Requirements for the chamber of a vane pump's exhaust stage, clamped between two ground iron plates:

- Steel rotor on the datum axis, 79.92 mm diameter, 27.94 mm long, needing 0.06 mm end play and a 0.04 mm sealing gap at the top. Its two vanes reach from 40 to 55 mm radius.
- From the inner plate (z = 0): gas through a 14 mm hole at (27, 49); air through a 7 mm hole at (-40, 38), where a valve spring of 4.6 mm diameter rests on this piece; the air is to be admitted only after the gas inlet has closed.
- Oil passes through at (0, -62).
- Flat top at y 62 for a valve flap covering x -18, z 14; its M4 screws at x -34, z 7 and 21. A hood's M4 screw at x 38, z 14.
- M6 screws pass at (±47, 55), (±37, -52) and (±48, -40); 5 mm dowels at (±42.5, -46.5).
- Vacuum inside; oil at 70 °C and 1.4 bar absolute outside.
- Room: 120 mm wide, down to y -75.
- 3,000 a year.

Vanes that reach from 40 to 55 mm ask for a 95 mm bore centred 7.5 mm below the shaft. Grey iron keeps the gaps as the steel rotor warms, and it gives the vanes a good honed track. The piece is sand cast with a cored bore and ground to 28 mm, which leaves the end play.

Below, the outside follows the bore with a wall of about 10 mm at its thinnest; at the straight sides it comes down to a little over 8 mm. The pressure difference of 1.4 bar puts only about 1 N/mm² in it. A keel carries the oil hole.

The gas inlet is a 14 mm channel, 10 mm deep, milled in the inner face. The air channel is 3 mm wide, so the valve spring still finds a seat beside it, and breaks into the bore on the opposite side. The leading vane uncovers it more than 60° after the trailing vane has shut the gas inlet. A 12 mm hole from the top is the exhaust port.

Each face has a groove 1.15 mm deep for a 1.5 mm O-ring cord, squeezed by 23%. It runs round the bore and the passages.

CAD program (FreeCAD, mm):

```python
"""LV stator."""

import FreeCAD as App
import Part
from FreeCAD import Vector
from math import acos, asin, atan2, cos, hypot, pi, radians, sin, sqrt, tan

PORT_X = 40
BORE = 95
OFFSET = 7.5
LV_L = 28
STACK_HALF, DECK, KEEL = 56, 62, -73
STUDS = [(-47, 55), (47, 55), (-37, -52), (37, -52)]
TIES = [(-48, -40), (48, -40)]
PIN_D = 5
END_PINS = [(-42.5, -46.5), (42.5, -46.5)]
INLET_WAY, BALLAST_WAY, OIL_WAY, VENT_WAY = (37, 36), (-PORT_X, 38), (0, -62), (0, 49)
TRANSFER, TRANSFER_W = [(-19, VENT_WAY[1]), (27, VENT_WAY[1])], 14
JOINT_W = 2
JOINT_DEPTH = 1.15
JOINT = [(0, -OFFSET, 51), (*INLET_WAY, 13), (*TRANSFER[1], 9.5), (*TRANSFER[0], 9.5), (*BALLAST_WAY, 6.5), (0, -OFFSET, 51), (*OIL_WAY, 6)]
VALVE_X = -18
VALVE_D = 12
VALVE_SCREW_X = -34
VALVE_SCREWS = (-7, 7)
BAFFLE_X = 38
PITCH = {4: 0.7}
TAP_DRILL = {4: 3.3}


def arc_points(centre, r, start, end):
    """Start, middle and end of an arc, with its angles in radians."""
    return [centre + Vector(r * cos(a), r * sin(a), 0) for a in (start, (start + end) / 2, end)]


def make_wire(runs):
    """A wire of lines (two points) and arcs (three points)."""
    return Part.Wire([(Part.LineSegment(*run) if len(run) == 2 else Part.Arc(*run)).toShape() for run in runs])


def taut(circles, grow=0):
    """The face inside a line drawn taut, anticlockwise, round circles (x, y, radius)."""
    outs = []
    for (ax, ay, ar), (bx, by, br) in zip(circles, circles[1:] + circles[:1]):
        outs.append(atan2(by - ay, bx - ax) - acos((ar - br) / hypot(bx - ax, by - ay)))
    arcs = []
    for i, (x, y, r) in enumerate(circles):
        start = outs[i - 1]
        arcs.append(arc_points(Vector(x, y, 0), r + grow, start, start + (outs[i] - start) % (2 * pi)))
    runs = []
    for arc, following in zip(arcs, arcs[1:] + arcs[:1]):
        runs += [arc, [arc[-1], following[0]]]
    return Part.Face(make_wire(runs))


def stack_outline(z, inset=0):
    """Square above; below it follows the bore, with a keel for the oil gallery and an ear each side."""
    keel, keel_r = Vector(*OIL_WAY, z), OIL_WAY[1] - KEEL
    tie = Vector(*TIES[1], z)
    toe = Vector(2 * 39.5 - tie.x, 2 * -48 - tie.y, z)
    ear_r = STACK_HALF - tie.x
    root_r = 5

    # directions square to the keel's flank and to the ear's side
    flank = -asin((STACK_HALF - 0.5 - keel_r) / (-OFFSET - keel.y))
    side = atan2(tie.y - toe.y, tie.x - toe.x) - pi / 2

    # the fillet between flank and ear
    out = Vector(cos(flank), sin(flank), 0)
    along = Vector(-out.y, out.x, 0)
    rise = root_r + keel_r - out.dot(toe - keel)
    root = toe + out * rise - along * sqrt((ear_r + root_r) ** 2 - rise ** 2)
    foot = atan2(root.y - toe.y, root.x - toe.x)

    ear_top = arc_points(tie, ear_r - inset, 0, side)
    ear_end = arc_points(toe, ear_r - inset, side, foot)
    fillet = arc_points(root, root_r + inset, foot + pi, flank + pi)
    bottom = arc_points(keel, keel_r - inset, flank, -pi - flank)
    corner = Vector(STACK_HALF - inset, DECK, z)

    right = [
        [corner, ear_top[0]],
        ear_top,
        [ear_top[-1], ear_end[0]],
        ear_end,
        fillet,
        [fillet[-1], bottom[0]],
    ]
    left = [[Vector(-p.x, p.y, p.z) for p in reversed(run)] for run in reversed(right)]
    return make_wire(right + [bottom] + left + [[left[-1][-1], corner]])


def iron_blank(length):
    """A sand casting, parted at half its length and drafted both ways."""
    draft = length / 2 * tan(radians(1.1))
    return Part.makeLoft([stack_outline(0, draft), stack_outline(length / 2), stack_outline(length, draft)], True, True)


def deck_hole(x, z, d, depth):
    return Part.makeCylinder(d / 2, depth, Vector(x, DECK, z), Vector(0, -1, 0))


def deck_tap(x, z, d, depth):
    return [deck_hole(x, z, d, depth), deck_hole(x, z, TAP_DRILL[d], depth + 3 * PITCH[d])]


def channel(a, b, width, depth):
    """A round-ended channel in the front face."""
    return taut([(*a, width / 2), (*b, width / 2)]).extrude(Vector(0, 0, depth))


length = LV_L

# stud and tie holes
cuts = [Part.makeCylinder(6.6 / 2, length, Vector(x, y, 0)) for x, y in STUDS + TIES]

# chamber
cuts.append(Part.makeCylinder(BORE / 2, length, Vector(0, -OFFSET, 0)))

# front and rear ring grooves
deep = Vector(0, 0, JOINT_DEPTH)
groove = taut(JOINT, JOINT_W / 2).extrude(deep).cut(taut(JOINT, -JOINT_W / 2).extrude(deep))
cuts += [groove, groove.translated(Vector(0, 0, length - JOINT_DEPTH))]

# valve port
cuts.append(deck_hole(VALVE_X, length / 2, VALVE_D, 31))

# flap screws
for s in VALVE_SCREWS:
    cuts += deck_tap(VALVE_SCREW_X, length / 2 + s, 4, 8)

# baffle screw
cuts += deck_tap(BAFFLE_X, length / 2, 4, 11)

# dowel holes
cuts += [Part.makeCylinder(PIN_D / 2, length, Vector(x, y, 0)) for x, y in END_PINS]

# inlet port
cuts.append(channel(TRANSFER[1], (TRANSFER[1][0], 24), TRANSFER_W, 10))

# ballast port
cuts.append(channel(BALLAST_WAY, (-36, 18), 3, 3))

# oil gallery
cuts.append(Part.makeCylinder(4 / 2, length, Vector(*OIL_WAY, 0)))

part = iron_blank(length)
for tool in cuts:
    part = part.cut(tool)

result = part.removeSplitter()
Part.show(result)
```
